At the far end of a car wash bay, one beam on the concrete end wall carries the ends of both rails on which the wash bridge runs. Measured from the bay's middle, the rails bolt to two pads, 84 mm along the beam and 60 mm across it, centred 1,423 mm to each side on the beam's top, and each brings down 1.6 kN, 1,335 mm from the middle, when the bridge stands at its buffers; the beam lies flat against two wall plates 250 mm square, centred 1,738 mm to each side and 25 mm below the beam's centreline, whose upper and lower anchor washers leave 160 mm between them. The place is always wet, with detergent and salt, and 200 are needed a year.

Each rail's load acts 403 mm inside the centre of its wall plate, so the beam sees 1.6 kN × 0.403 m = 645 N m. A square tube of 80 × 80 × 4 in S235 has a section modulus of 28 cm³, which gives 23 MPa and less than 2 mm of sag at the rails. Stiffness and room for welds matter more than strength here.

The tube's flat top is 64 mm wide between its corner radii, just enough for the 60 mm pads. Its 80 mm height fits between the anchor washers with 15 mm left above.

It is sawn to 3,726 mm, so that its ends are flush with the outer edges of the wall plates. There are no holes: pads and plates are welded on. The open ends let zinc run through when the welded beam is galvanised.

CAD program (CadQuery, mm):

```python
"""Cross beam, along z from one end; the bay's middle is at z = BEAM_END."""

import cadquery as cq

POST = 150
POST_X = 1965
BEAM = 80
BEAM_WALL = 4
BEAM_PLATE_T = 12
PAD_T = 15
POST_FACE = POST_X - POST / 2
BEAM_END = POST_FACE - PAD_T - BEAM_PLATE_T


def box_section(w, h, wall, length):
    outer = cq.Workplane("XY").rect(w, h).extrude(length).edges("|Z").fillet(2 * wall)
    inner = (
        cq.Workplane("XY")
        .rect(w - 2 * wall, h - 2 * wall)
        .extrude(length)
        .edges("|Z")
        .fillet(wall)
    )
    return outer.cut(inner)


beam = box_section(BEAM, BEAM, BEAM_WALL, 2 * BEAM_END)

result = beam
```
